- Lid over the roller and sealing strip in the middle of a slide's table, in a clean room.
- Datum: the table's centre. The recess is 140 long and 88 wide, and 3.5 deep below the table top. The lid rests on ledges from 36 to 44 mm each side of centre.
- M3 threads in the ledges at ±62 along and ±40 across; button heads are 1.65 high.
- The strip arches to 1.35 mm below the ledges. The customer's fixture plate lies flat across the table top.
- It carries no load. 600 a year.

A fixture plate passes over the lid, so sheet and screw heads together must stay within 3.5 mm. At 1.5 mm thick plus 1.65 of head they take 3.15. A 2 mm sheet would put the heads 0.15 mm proud.

The underside stays flat, because a stiffening rib or fold would come down on the strip. With no load, 1.5 mm of 5052 spans the 72 mm between ledges.

The outline is 139.4 x 87.4 mm, 0.3 mm smaller than the recess on each side, with 1 mm corners. Four 3.4 mm holes give the M3 screws the same sort of freedom. Laser cutting makes outline and holes in one pass with no tool to pay for. Tumbling takes off the burrs, and anodising leaves a surface that wipes clean.

The model, in CadQuery:

```python
"""Table cover."""

import cadquery as cq

TABLE_L = 140
PAD_Y = 44
LID_T, LID_PLAY, LID_SCREW_X, LID_SCREW_Y = 1.5, 0.3, 62, 40
CLEARANCE = {3: 3.4, 4: 4.5, 5: 5.5, 6: 6.6}
BOTH = (-1, 1)
LID_SCREWS = [(a * LID_SCREW_X, s * LID_SCREW_Y) for s in BOTH for a in BOTH]

lid = (
    cq.Workplane("XY")
    .box(TABLE_L - 2 * LID_PLAY, 2 * (PAD_Y - LID_PLAY), LID_T, centered=(True, True, False))
    .edges("|Z")
    .fillet(1)
    .cut(
        cq.Workplane("XY")
        .pushPoints(LID_SCREWS)
        .circle(CLEARANCE[3] / 2)
        .extrude(LID_T)
    )
)

result = lid
```
